We need the folding blade for the rotors of a spray drone that turn clockwise, seen from above. Two blades make a rotor 600 mm across, which must give 102 N at 6,500 rpm for 2.8 N m.

Each blade swings on an 8 mm pin, 29 mm from the rotor's axis. A knurled bronze bush, 14 mm across and 9 mm long, runs on the pin and must sit fast in the blade. Hub and bridge leave 10.15 mm between them, of which a washer and a spring take 1.15. A 7 mm post stands 17 mm inboard of the pin, and the blade has to swing past it to fold.

Blades get wet with pesticide, hit stalks and are replaced in the field, so all must be alike in weight. Plan for 18,000 a year.

Alike blades in these numbers call for a mould. PA6-GF30 is strong and tough, and it flows round the bush, whose knurl then locks it in.

The tip lies 271 mm from the pin, which makes the 600 mm rotor. The eye is 9 mm thick, to fill the room left, and 26 mm across, which clears the post by 0.5 mm.

At 6,500 rpm a blade of about 39 g, centred about 127 mm from the axis, pulls 0.039 × 681² × 0.127 = 2.3 kN. Beside the bush that is 2,300 / ((26 − 14) × 9) = 21 MPa. Outside the bush the eye thins to a 5.6 mm neck.

The chord is widest near the root, about 52 mm, and narrows to 9 mm at the tip. The pitch falls from 19.5 to 6.8 degrees, as the speed rises outward. Both edges keep a 0.9 mm land, along which the mould parts. Thrust and torque remain to be tested.

The part in build123d (millimetres):

```python
"""Blade CW. The origin is on the pin's axis, halfway up the eye and 29 from the rotor's axis; x runs out to the tip, z up."""

import functools
import math
from build123d import *

BLADE_EYE = 26
BLADE_ROOT = 9
BLADE_NECK = 5.6
EYE_BUSH = 14
BLADE = ((6, 11.2, -11.2, 0, 5.2), (15, 15.5, -16, 4, 5.7), (26, 19.5, -20.5, 12, 5.4), (40, 23, -26, 18.5, 4.6), (62, 23, -25.5, 19.5, 4.2), (100, 21, -23, 15.6, 3.8),
         (150, 18, -20, 11.4, 3.2), (200, 14.5, -16, 8.9, 2.7), (240, 11.5, -12.5, 7.6, 2.2), (260, 8.5, -10, 7, 1.9), (271, 3, -6, 6.8, 1.6))
Z = Vector(0, 0, 1)
CUT = Mode.SUBTRACT


def outline(points, radius=0):
    """A face through corners (x, y) or (x, y, radius)."""
    corners, ends = [Vector(p[0], p[1]) for p in points], []
    for k, (c, p) in enumerate(zip(corners, points)):
        r = p[2] if len(p) > 2 else radius
        a, b = (corners[k - 1] - c).normalized(), (corners[(k + 1) % len(corners)] - c).normalized()
        half = math.radians(a.get_angle(b)) / 2
        ends.append((c + a * (r / math.tan(half)), c + (a + b).normalized() * (r / math.sin(half) - r), c + b * (r / math.tan(half))) if r else (c,))
    edges = []
    for last, this in zip(ends[-1:] + ends, ends):
        if (last[-1] - this[0]).length > 1e-6:
            edges.append(Edge.make_line(last[-1], this[0]))
        if len(this) > 1:
            edges.append(Edge.make_three_point_arc(*this))
    face = Face(Wire(edges))
    return face if face.normal_at().Z > 0 else -face


def prism(plane, face, depth, draft=0):
    """An extrusion whose walls lean in by the draft, or out if that is negative."""
    way = plane.z_dir * math.copysign(1, depth)
    solid = Solid.extrude(plane * face, way * abs(depth))
    if draft:
        walls = [f for f in solid.faces() if abs(f.normal_at().dot(way)) < 0.01]
        solid = solid.draft(walls, Plane(plane.origin, z_dir=way), draft)
    return solid


def rod(at, along, d, length, draft=0):
    plane = Plane(Vector(at), z_dir=Vector(along))
    if draft:
        return Solid.make_cone(d / 2, d / 2 - length * math.tan(math.radians(draft)), length, plane)
    return Solid.make_cylinder(d / 2, length, plane)


def spun(points, at=(0, 0, 0), along=Z):
    """A body of revolution through corners (radius, height)."""
    return Plane(Vector(at), z_dir=Vector(along)) * Solid.revolve(Plane.XZ * outline(points), 360, Axis.Z)


def boss(places, along, d, length, draft=0, mode=Mode.ADD):
    add([rod(at, along, d, length, draft) for at in places], mode=mode)


def bore(places, along, d, depth, draft=0):
    boss(places, along, d, depth, draft, CUT)


def side(y):
    """The plane at y, with x to the right and z up; depths run toward -y."""
    return Plane.XZ.offset(-y)


def aerofoil(x, lead, trail, angle, thick):
    """A cambered section with a small land at each edge."""
    slope, land = math.tan(math.radians(angle)), 0.45
    camber = 0.5 + min(x - BLADE[0][0], 36) / 120
    shape = ((0, 0), (0.1, 0.62), (0.35, 1), (0.7, 0.66), (1, 0))
    at = lambda u, dz: Vector(x, lead + (trail - lead) * u, (lead + (trail - lead) * u) * slope + dz)
    upper = [at(u, land + h * (thick - 2 * land) * camber) for u, h in shape]
    lower = [at(u, -land - h * (thick - 2 * land) * (1 - camber)) for u, h in shape]
    curve = lambda points: Edge.make_spline(points, parameters=[u for u, _ in shape])
    return Wire([curve(upper), Edge.make_line(upper[-1], lower[-1]), curve(lower), Edge.make_line(lower[0], upper[0])])


@functools.cache
def make_blade_ccw():
    r, half = BLADE_EYE / 2, BLADE_ROOT / 2
    with BuildPart() as blade:
        add(Rot(0, 0, 180) * spun(((0, -half), (r - 0.08, -half, 0.6), (r, 0), (r - 0.08, half, 0.6), (0, half))))
        for s in (1, -1):  # outside a collar round the bush, the eye thins into the neck
            add(prism(side(r), outline(((0, s * (half + 0.2)), (6.5, s * BLADE_NECK / 2, 8), (r + 1, s * BLADE_NECK / 2), (r + 1, s * (half + 0.2)))), 2 * r).cut(rod((0, 0, 0), Z * s, EYE_BUSH + 2.9, BLADE_ROOT, 5)), mode=CUT)
        add(Solid.make_loft([aerofoil(*station) for station in BLADE]))
        bore([Z * -half], Z, EYE_BUSH, BLADE_ROOT)
    return blade.part


with BuildPart() as blade:
    add(make_blade_ccw())
    mirror(about=Plane.XZ, mode=Mode.REPLACE)

result = blade.part
```
